The main arm of a crawler's camera lift. Its foot slides along the body, two struts push at its knee, and its far end carries the head. Datum: the foot pivot; x towards the head pivot, z up, y from the middle.

- Head pivot at x 513. At both ends the neighbour is a lug 36 wide, with flanged bushes on each side: 10 outside, 9 long, flange 1
- Knee at x 234, z -26: an M6 shoulder screw from each side, seated at y ±28
- Links pass outside y ±29
- The slide's deck lies 15 below the foot pivot; the arm works from 6.5° to 63° above level
- A 4 mm cable runs along it from knee to head, held by two soft blocks 10 x 10 and 6.6 high, and must be replaceable
- The cable enters the head, which stays level, through a gland 17 across, rounded down to 10 at its tip. It points back, 41 below the head pivot, and its tip lies 11 behind that pivot

The head weighs 5 kg. Raised, it may be knocked back with 120 N. Wet and gritty. The lift motor carries the arm's weight. 80 a year.

Weight and access shape the arm, as strength comes easily. The knock puts 107 N across the arm, 279 mm beyond the knee: 30 N m. The section there has a modulus of about 5,000 mm³, so the stress is 6 MPa.

It is milled from 6061-T6 in one piece, 533 long and 56 wide, and anodised. A welded arm would have to be machined again to bring three pivots into line.

- Each end is a fork, 38 inside, with 9 mm cheeks as long as the bushes. That leaves 1 mm a side for the flanges.
- The back is a shallow arch, highest near the middle.
- Slots 12 wide, cut from below, take out weight and leave a closed top that sheds dirt.
- The knee hangs below as two cheeks 16 thick, with M6 threads right through.
- The cable has a channel 6.6 wide and 5.9 deep in the underside, with pockets for its two blocks and three M3 threads for a cover.
- From x 424 to the head's fork, the underside has a pocket 38 wide and 17 deep. It takes the cable's loop, and the head's gland, which reaches 3.6 into the arm when raised.

The part in CadQuery (millimetres):

```python
"""Arm."""

import cadquery as cq

ARM_L = 513
KNEE = (234, -26)
ARM_Y = 28
LUG_Y = 18
BUSH_FLANGE = 1
ARM_END_R = 10
ARM_CABLE_Y, ARM_COVER, ARM_COVER_SCREWS = -4, (280, 414), [(u, 4) for u in (286, 344, 402)]
CHANNEL_R = 3.3
CHANNEL_H = 5.9
GRIP_L = 10
PITCH = {3: 0.5}


def box(x0, x1, y0, y1, z0, z1, r=0):
    block = cq.Workplane("XY", origin=(x0, y0, z0)).box(x1 - x0, y1 - y0, z1 - z0, centered=False)
    return block.edges("|Z").fillet(r) if r else block


def tapped(on, spots, m, depth, deeper=2.5):
    """Threads at their major diameter; the core hole of a blind one goes so many pitches deeper."""
    thread = on.pushPoints(spots).circle(m / 2).extrude(depth)
    core = on.pushPoints(spots).circle((m - PITCH[m]) / 2).extrude(depth + deeper * PITCH[m])
    return thread.union(core)


ARM_GRIPS = (ARM_COVER[0] + 7, ARM_COVER[1] - 7)

r, (u, v) = ARM_END_R, KNEE
arm = (
    cq.Workplane("XZ")
    .moveTo(0, -r)
    .lineTo(u - 34, -r)
    .lineTo(u - 8.3, v - 8.7)
    .threePointArc((u + 1.5, v - 11.9), (u + 10.2, v - 6.3))
    .lineTo(u + 24, -r)
    .lineTo(ARM_L, -r)
    .threePointArc((ARM_L + r, 0), (ARM_L, r))
    .threePointArc((ARM_L / 2, 20.5), (0, r))
    .threePointArc((-r, 0), (0, -r))
    .close()
    .extrude(ARM_Y, both=True)
)
arm = arm.edges(cq.selectors.NearestToPointSelector((u - 34, 0, -r))).fillet(30)
arm = arm.edges(cq.selectors.NearestToPointSelector((u + 24, 0, -r))).fillet(16)

fork = LUG_Y + BUSH_FLANGE
arm = arm.cut(box(-30, 20, -fork, fork, -30, 30, 6))
arm = arm.cut(box(ARM_L - 22, ARM_L + 30, -fork, fork, -30, 30, 6))
arm = arm.cut(box(u - 60, u + 50, -12, 12, -50, -r))
for s in (1, -1):
    for a, b in ((34, u - 48), (u + 36, ARM_COVER[1] + 4)):
        arm = arm.cut(box(a, b, s * 17 - 6, s * 17 + 6, -r, 7, 5.8))
arm = arm.cut(box(ARM_COVER[1] + 10, ARM_L, -fork, fork, -r, 7, 6))

channel_start, channel_end = u + 4, ARM_COVER[1] + 20
channel = (
    cq.Workplane("XY", origin=(0, ARM_CABLE_Y, -r))
    .center((channel_start + channel_end) / 2, 0)
    .slot2D(channel_end - channel_start + 2 * CHANNEL_R, 2 * CHANNEL_R)
    .extrude(CHANNEL_H)
)
grips = (
    cq.Workplane("XY", origin=(0, ARM_CABLE_Y, -r))
    .pushPoints([(at_u, 0) for at_u in ARM_GRIPS])
    .rect(GRIP_L, GRIP_L)
    .extrude(CHANNEL_H)
    .edges("|Z")
    .fillet(2.5)
)
arm = arm.cut(channel).cut(grips)

arm = arm.cut(tapped(cq.Workplane("XY", origin=(0, 0, -r)), ARM_COVER_SCREWS, 3, 8))
pins = cq.Workplane("XZ").pushPoints([(0, 0), (ARM_L, 0)]).circle(10 / 2).extrude(ARM_Y, both=True)
knee = cq.Workplane("XZ").pushPoints([KNEE]).circle(6 / 2).extrude(ARM_Y, both=True)
arm = arm.cut(pins).cut(knee)

result = arm
```
